At the front of a sprayer robot this part holds two boxes, one with the emergency stop, and an M12 whip antenna. From the middle of its foot's front face, it bolts between two rails 494 mm apart with M8 bolts 30 mm back, 50 and 84 up; the tank's front bulges on a 4 m radius, comes nearest at 322 up, 13 mm back, and is under 440 mm wide beside the bolts, and two ribs, 230 long, 16 deep and 6 thick, are welded on edge to its back, centred 208 mm either side and 130 up, their tops leaning inward by 10 degrees. The boxes are centred 512 and 622 up, each with M4 screws 36 mm above and below its centre and two cable glands, 18.5 mm across and 18 deep, 37 mm either side and 15 above; a hand may hit the upper one with 200 N, and 60 a year are needed.

The glands are 18 mm deep, and behind an upright part the tank would be only about 18 mm back at the lower ones, with no room for their cables, so the part leans forward by 3 degrees and gains room with height. It is cut from 3 mm S235 and folded, 494 mm wide over its folds at the foot to reach both rails, and about 130 mm at the head.

Folded edges stiffen the sides; along the taper they grow deeper upward as the gap to the tank opens. They can't run round the corner where the taper starts. There 200 N on the upper box makes 103 N·m, and the flat sheet alone would see about 450 MPa. The welded ribs bridge that place and bring it down to about 90.

A window between 60 and 420 mm up takes out 2 kg. The glands pass through 22 mm holes, and a folded top carries the antenna, set 34 mm back and 15 mm to one side.

The part in build123d (millimetres):

```python
"""Upright."""

from build123d import *

SIDES = (-1, 1)  # left, right
METRIC = {
    3: (0.5, 5.5, 2, 2.4, 4, 3.4),
    4: (0.7, 7, 2.8, 3.2, 5, 4.5),
    5: (0.8, 8, 3.5, 4.7, 6, 5.5),
    6: (1, 10, 4, 5.2, 7, 6.6),
    8: (1.25, 13, 5.3, 6.8, 9.2, 9),
    10: (1.5, 16, 6.4, 8.4, 11.4, 11),
    12: (1.75, 18, 7.5, 10.8, 14.4, 13.5),
    16: (2, 24, 10, 14.8, 19, 17.5),
}
CLEAR = {d: row[5] for d, row in METRIC.items()}
SHEET = 3
RAIL_Y = 247
UPRIGHT_BOLTS = ((-346, 678), (-346, 712))
UPRIGHT_FOOT, UPRIGHT_LEAN, UPRIGHT_H, UPRIGHT_KNEE, UPRIGHT_TOP_W = (-376, 0, 628), 3, 676, 108, 120
FRONT_BOX_V, ANTENNA_AT = (622, 512), (15, 34)  # up the upright; antenna: across, behind the front face
BOX_SCREW_V = 36
BOX_GLANDS = [(s * 37, 15) for s in SIDES]  # in the back of a front box
EX, EY, EZ = Vector(1, 0, 0), Vector(0, 1, 0), Vector(0, 0, 1)
CUT = Mode.SUBTRACT
BASE = (Align.CENTER, Align.CENTER, Align.MIN)


def at(point, way=EZ, across=None):
    """A place whose z points along way."""
    if across is None:
        across = EY if abs(way.X) > 0.9 else EX
    return Plane(point, across, way).location


def contour(*corners, mode=Mode.ADD):
    """A polygon in the open sketch; a third number rounds that corner."""
    Polygon(*[corner[:2] for corner in corners], align=None, mode=mode)
    for x, y, radius in (corner for corner in corners if len(corner) == 3):
        fillet(vertices().sort_by_distance((x, y, 0))[0], radius)


def pierce(d, points):
    """Round holes in the open sketch."""
    with Locations(*points):
        Circle(d / 2, mode=CUT)


def peg(d, start, length, way=EZ, mode=Mode.ADD):
    with Locations(at(start, way)):
        Cylinder(d / 2, length, align=BASE, mode=mode)


def holes(d, starts, length, way=EZ):
    with Locations(*[at(start, way) for start in starts]):
        Cylinder(d / 2, length, align=BASE, mode=CUT)


def fold(middle, out, up, width, t, leg=0, angle=90, taper=0):
    """A bend of inner radius t on a plate's edge, and the flat leg after it.

    middle lies on the face toward which it folds; out points off the plate; taper widens the leg along the edge.
    """
    along = out.cross(up)
    with BuildSketch(Plane(middle, along, out)) as edge:
        with Locations((0, t / 2)):
            Rectangle(width, t)
    hinge = Axis(Vector(middle) + up * t, along)
    revolve(edge.sketch, hinge, angle)
    if leg:
        inside = up.rotate(Axis((0, 0, 0), along), angle)
        with BuildSketch(Plane(hinge.position - inside * 2 * t, along, inside)) as flat:
            contour((-width / 2, 0), (width / 2, 0), (width / 2, leg + taper, 3), (-width / 2, leg - taper, 3))
        extrude(flat.sketch, amount=t, dir=inside)


UPRIGHT = Pos(UPRIGHT_FOOT) * Rot(0, -UPRIGHT_LEAN, 0) * at((0, 0, 0), -EX, -EY)  # z forward, y up its front face

half, top = RAIL_Y - 2 * SHEET, UPRIGHT_TOP_W / 2
with BuildPart() as upright:
    with BuildSketch():
        contour((-half, 0), (half, 0), (half, UPRIGHT_KNEE), (top, UPRIGHT_H - 2 * SHEET), (-top, UPRIGHT_H - 2 * SHEET), (-half, UPRIGHT_KNEE))
        contour((-165, 60, 25), (165, 60, 25), (165, 130, 25), (70, 420, 25), (-70, 420, 25), (-165, 130, 25), mode=CUT)
        pierce(CLEAR[4], [(0, v + s * BOX_SCREW_V) for v in FRONT_BOX_V for s in SIDES])
        pierce(22, [(u, v + up) for v in FRONT_BOX_V for u, up in BOX_GLANDS])
    extrude(amount=-SHEET)
    fold((0, UPRIGHT_H - 2 * SHEET, -SHEET), EY, -EZ, UPRIGHT_TOP_W - 16, SHEET, 42)
    peg(12.3, (-ANTENNA_AT[0], UPRIGHT_H, -ANTENNA_AT[1]), SHEET, -EY, CUT)
    for s in SIDES:
        fold((s * half, UPRIGHT_KNEE / 2 - 3, -SHEET), s * EX, -EZ, UPRIGHT_KNEE - 6, SHEET, 44)
        knee, head = Vector(s * half, UPRIGHT_KNEE, -SHEET), Vector(s * top, UPRIGHT_H - 2 * SHEET, -SHEET)
        out = (head - knee).normalized().cross(EZ) * s
        fold((knee + head) / 2, out, -EZ, (head - knee).length - 24, SHEET, 18, taper=s * 8)
        holes(CLEAR[8], [(UPRIGHT.inverse() * Pos(x, -s * RAIL_Y, z)).position for x, z in UPRIGHT_BOLTS], SHEET, -s * EX)

result = upright.part
```
